A drone's battery plugs into an XT90 panel socket at the rear, and this piece hangs the socket from the plate above. The datum is the socket's axis at its flange, with +x forward. The flange is 39 × 13 mm and bears on the rear face with M3 screws at y ±15.5; the 21 × 10.5 mm body reaches 6 mm forward into the piece, and its leads run on ahead. The plate's underside is 12 mm above the axis and has M2.5 screws at x 6, y ±15. Its rear edge is hollow: it lies at x 4 in the middle, x 1.2 in line with the screws and x 0 at y ±17.6. Two arms close in ahead, leaving 53 mm of width at the flange and 41 mm at x 10. Take the hand force on the plug as 50 N, in or out. Quantity: 30 a year.

Pulling the plug tries to tip the holder off the plate: 50 N × 12 mm = 600 N mm. The plate covers the holder's rear top edge only at its ends, so the pivot is taken at the plate's own edge in line with the screws, 4.8 mm behind them, and the two share 125 N. Pushing it in pivots on the front edge, 4 mm away, and they share 150 N. Threaded inserts in PA12 carry that.

The block is 39 mm wide to match the flange, and 10 mm long, because the arms leave only 41 mm of width there. A 21.6 mm wide passage takes the socket's body with 0.3 mm on each side. It is open underneath, so the holder hangs no lower than the socket. This leaves two legs 8.7 mm wide.

The M3 insert holes enter the legs from behind, 6.5 mm deep. The M2.5 ones come from above and stop 4.5 mm short of them. It is powder-printed lying on its rear face.

The part in build123d (millimetres):

```python
"""Socket holder. Hangs from the top plate and takes the battery plug's pull; the origin is on the socket's axis, at its flange"""

from build123d import *

ARM_TOP = 159
M25_INSERT, M25_INSERT_L = 3.5, 4
M3_INSERT, M3_INSERT_L = 4, 5
INSERT_ROOM = 1.5  # under each insert
XT90 = (18, 21, 10.5)
XT90_FLANGE = (3, 39, 13)
XT90_HOLES = 31
XT90_X = -74
XT90_Z = 147
HOLDER_T, HOLDER_SCREW = 10, (6, 15)
HOLDER_SCREWS = [(XT90_X + HOLDER_SCREW[0], s * HOLDER_SCREW[1]) for s in (-1, 1)]

top, low = ARM_TOP - XT90_Z, XT90[2] / 2
with BuildPart() as holder:
    with BuildSketch(Plane.XY.offset(top)):
        RectangleRounded(HOLDER_T, XT90_FLANGE[1], 1, align=(Align.MIN, Align.CENTER))
    extrude(amount=-top - low)
    Box(HOLDER_T, XT90[1] + 0.6, XT90[2] + 0.6, align=(Align.MIN, Align.CENTER, Align.CENTER), mode=Mode.SUBTRACT)
    with Locations(*[(x - XT90_X, y, top) for x, y in HOLDER_SCREWS]):
        Hole(M25_INSERT / 2, M25_INSERT_L + INSERT_ROOM)
    with BuildSketch(Plane.YZ):
        with GridLocations(XT90_HOLES, 0, 2, 1):
            Circle(M3_INSERT / 2)
    extrude(amount=M3_INSERT_L + INSERT_ROOM, mode=Mode.SUBTRACT)

result = holder.part
```
